The rear housing of a 16 A five-pin test plug covers live terminals on a 41 mm carrier ending at z 59, takes 150 N of push and pull, stays splashproof and opens only with a tool; 20,000 a year. In mm, with z from the plug's mouth and angles anticlockwise seen from the cable, the plug front has a 65 flange to z 40 and a 58 spigot to z 46.7, its bore 52.4 at the end, with lugs 2 high from z 44.4, 9.5 wide at 349° and 11 at 168°, and a notch 1.4 deep from 190° to 207°; a foam ring (58x52x2) on its end seals at 1.3. At 90° the socket's lid hooks on at z 87, up to 39 from the axis, and the 8.8 cable enters through a 16 seal at z 103.3, a collet with two 3 wide keys and a 42x2 nut seating at z 120.

A bayonet closes this housing without loose parts. The front's lugs enter through ways 10.1 and 11.6 mm wide, and a 22° twist carries them along two rim slots to a stop. The 11 mm lug cannot enter the 10.1 mm way, so the lid's catch always ends up at 90°.

A tongue in the rim then clicks 1.1 mm into the notch. Its tooth is square against untwisting, and a screwdriver in the 2 mm slit lifts it.

The gasket's ledge at z = 48 leaves 48 - 46.7 = 1.3 mm for the foam, and a lip inside the ring keeps it in place.

PA6 V0 is tough enough for the tongue and suits a cover over live terminals. It is injection moulded with two side jaws, to which slots, thread and catch all open. The catch is a 2.2 mm web with a 1.6 mm frame, which avoids a thick lump. Three steps help the hand push.

CAD program (build123d, mm):

```python
"""Plug body. Pushed on and twisted to its stop, where the latch clicks in; only a screwdriver in the slit lifts it out."""

from math import radians, tan
from build123d import *

DRAFT, PLAY, THROUGH = 1, 0.15, 150
WALL = 2.2
CABLE_D = 8.8  # bought to within 0.3
FLANGE_Z = 40
SPIGOT_D = 58
SPIGOT_Z = 46.7
BAYONET_H = 2
TWIST = 22
BAYONETS = [(0, 9.5), (180, 11)]  # angle and width; unequal, so that the body goes on only where it latches
LATCH_ANGLE, LATCH_W, LATCH_GRIP, TONGUE_YS, TONGUE_SLIT = 206, 4.5, 1.1, (-6, -28), 2
BODY_Z = FLANGE_Z + 0.2  # the gasket holds the body back against the bayonet lugs
GASKET_BORE, GASKET_T, GASKET_SQUEEZE, GASKET_LIP_T, GASKET_LIP_H = 52, 2, 0.7, 1.2, 3.4
LEDGE_Z = SPIGOT_Z + GASKET_T - GASKET_SQUEEZE
RIM_D, RIM_Z, LID_RELIEF_L = 66, 50, 7
SLOT_Z, SLOT_Y, SLOT_L = 44.4, -1, 21
LUG_Z, LUG_Y, LUG_W, LUG_TIP, LUG_SLOPE, LUG_FOOT = 87, 39, 6, 5, 26, 14
LUG_FRAME, LUG_WEB, LUG_HOLE, LUG_HOLE_D = 1.6, 2.2, (81.5, 23.5), 4
NUT_THREAD = 42
COLLAR_Z, COLLAR_END_Z, SEAT_D, SEAT_END_Z, GLAND_WALL = 100.3, 113, 16, 120, 3
SEAL_Z = COLLAR_Z + GLAND_WALL
SEAL_L = 7
COLLET_KEY_W = 3
BODY_ROOM = [(GASKET_BORE / 2 - GASKET_LIP_T, LEDGE_Z), (24.4, 52), (22.8, 60), (19.6, 68), (17.3, 77), (15.7, 86.5),
             (15, COLLAR_Z)]
BODY_FLARE = [(28.5, RIM_Z), (25, 60), (22.8, 66.5, 2), (21.6, 68, 2), (20.4, 75.5, 2), (19.3, 77, 2), (18.7, 85, 2),
              (17.7, 86.5, 2), (17.3, COLLAR_Z - 0.1)]  # with three finger ridges


def rounded(corners):
    """A polygon; a third number rounds that corner."""
    with BuildSketch() as sketch:
        Polygon(*[c[:2] for c in corners], align=None)
        for x, y, radius in (c for c in corners if len(c) == 3):
            fillet(sketch.vertices().sort_by_distance((x, y, 0))[0], radius)
    return sketch.sketch


def post(d, z0, z1, draft=0.5):
    """A boss or cored hole, d across at z0 and narrowing toward z1."""
    length = abs(z1 - z0)
    return Solid.make_cone(d / 2, d / 2 - length * tan(radians(draft)), length, Plane((0, 0, z0), z_dir=(0, 0, z1 - z0)))


def rib(length, thickness, root, tip):
    """A rib along x that hangs from z = root."""
    with BuildPart() as part:
        with BuildSketch(Plane.YZ):
            with Locations((0, (root + tip) / 2)):
                Trapezoid(thickness, root - tip, 90 - DRAFT / 2, rotation=180)
        extrude(amount=length / 2, both=True)
    return part.part


def turned(*corners):
    """A round body about z from corners (radius, z)."""
    with BuildPart() as part:
        with BuildSketch(Plane.YZ):
            add(rounded(corners))
        revolve(axis=Axis.Z)
    return part.part


def latch_tooth(width, play):
    """Seen along the plug's axis: square toward opening, sloped behind."""
    tip, root = SPIGOT_D / 2 - LATCH_GRIP - play, SPIGOT_D / 2 + 1
    return Rot(Z=LATCH_ANGLE) * rounded([(tip, play), (tip, 1.5 - width), (root, -width), (root, play)])


def lid_lug():
    """The socket's lid hooks behind this lug."""
    side = Plane((0, 0, 0), x_dir=(0, 0, 1), z_dir=(-1, 0, 0))
    toe = LUG_Z - LUG_TIP - (LUG_Y - LUG_FOOT) * tan(radians(LUG_SLOPE))
    shape = rounded([(toe, LUG_FOOT), (LUG_Z, LUG_FOOT), (LUG_Z, LUG_Y), (LUG_Z - LUG_TIP, LUG_Y)])
    with BuildPart() as part:
        extrude(shape, LUG_W / 2, taper=DRAFT)
        with BuildSketch(Plane.XY.offset(LUG_WEB / 2)):
            add(shape)
            offset(amount=-LUG_FRAME)
        extrude(amount=LUG_W, mode=Mode.SUBTRACT)
        mirror(about=Plane.XY)
        with Locations(LUG_HOLE):
            Hole(LUG_HOLE_D / 2)
    return side * part.part


def rim_slots():
    """Two windows for the bayonet lugs; a third slot and a slit free the latch's tongue."""
    tip, root = TONGUE_YS
    with BuildPart() as part:
        with BuildSketch(Plane.XY.offset(SLOT_Z)):
            with PolarLocations(0, 2), Locations((0, SLOT_Y)):
                Rectangle(RIM_D, SLOT_L, align=(Align.MIN, Align.MAX))
            with Locations((0, tip)):
                Rectangle(RIM_D, tip - root, align=Align.MAX)
        extrude(amount=LEDGE_Z - SLOT_Z)
        with Locations((0, tip, SLOT_Z)):
            Box(RIM_D, TONGUE_SLIT, SLOT_Z - BODY_Z, align=Align.MAX)
        Cylinder(SPIGOT_D / 2 - LATCH_GRIP - PLAY, THROUGH, mode=Mode.SUBTRACT)
    return part.part


rim, bore, lip, collar, seat = RIM_D / 2, SPIGOT_D / 2 + PLAY, GASKET_BORE / 2, NUT_THREAD / 2, SEAT_D / 2
with BuildPart() as part:
    add(turned((0, BODY_Z), (rim, BODY_Z), (rim, RIM_Z - 0.2, 0.8), *BODY_FLARE, (collar, COLLAR_Z), (collar, COLLAR_END_Z),
               (collar - 2.8, COLLAR_END_Z), (collar - 3, SEAL_Z), (seat + WALL, SEAL_Z), (seat + WALL - 0.3, SEAT_END_Z),
               (seat + 0.2, SEAT_END_Z), (seat, SEAL_Z), (0, SEAL_Z)))
    add(lid_lug())
    add(turned((0, BODY_Z), (bore + 0.05, BODY_Z), (bore - 0.05, LEDGE_Z), *BODY_ROOM, (0, COLLAR_Z)), mode=Mode.SUBTRACT)
    add(turned((lip, LEDGE_Z), (lip - GASKET_LIP_T, LEDGE_Z), (lip - GASKET_LIP_T + 0.1, LEDGE_Z - GASKET_LIP_H),
               (lip - 0.1, LEDGE_Z - GASKET_LIP_H)))  # the gasket's groove lies between this lip and the rim
    Hole(CABLE_D / 2 + 0.6)
    add(rim_slots(), mode=Mode.SUBTRACT)
    with BuildSketch(Plane.XY.offset(BODY_Z)):  # ways in for the bayonet lugs
        for angle, width in BAYONETS:
            with Locations(Rot(Z=angle - TWIST) * Pos(bore, SLOT_Y - width / 2)):
                Rectangle(3 * BAYONET_H, width + 4 * PLAY)
        Circle(bore + BAYONET_H + PLAY, mode=Mode.INTERSECT)
    extrude(amount=SLOT_Z - BODY_Z, taper=DRAFT, mode=Mode.SUBTRACT)
    with BuildPart():  # the tongue's tooth, with a lead-in
        extrude(Pos(Z=BODY_Z) * latch_tooth(LATCH_W, 0), SLOT_Z - BODY_Z)
        add(post(2 * bore + 0.4, BODY_Z, SLOT_Z, 35), mode=Mode.SUBTRACT)
    add(rib(SEAT_D + 3 * WALL, COLLET_KEY_W + 3 * PLAY, SEAT_END_Z, SEAL_Z + SEAL_L), mode=Mode.SUBTRACT)  # keyways
    with BuildSketch(Plane.XY.offset(FLANGE_Z)):  # relief under the socket's lid
        with Locations((0, rim)):
            Rectangle(RIM_D, 4)
        Circle(rim - 0.4, mode=Mode.SUBTRACT)
    extrude(amount=LID_RELIEF_L, mode=Mode.SUBTRACT)

result = part.part
```
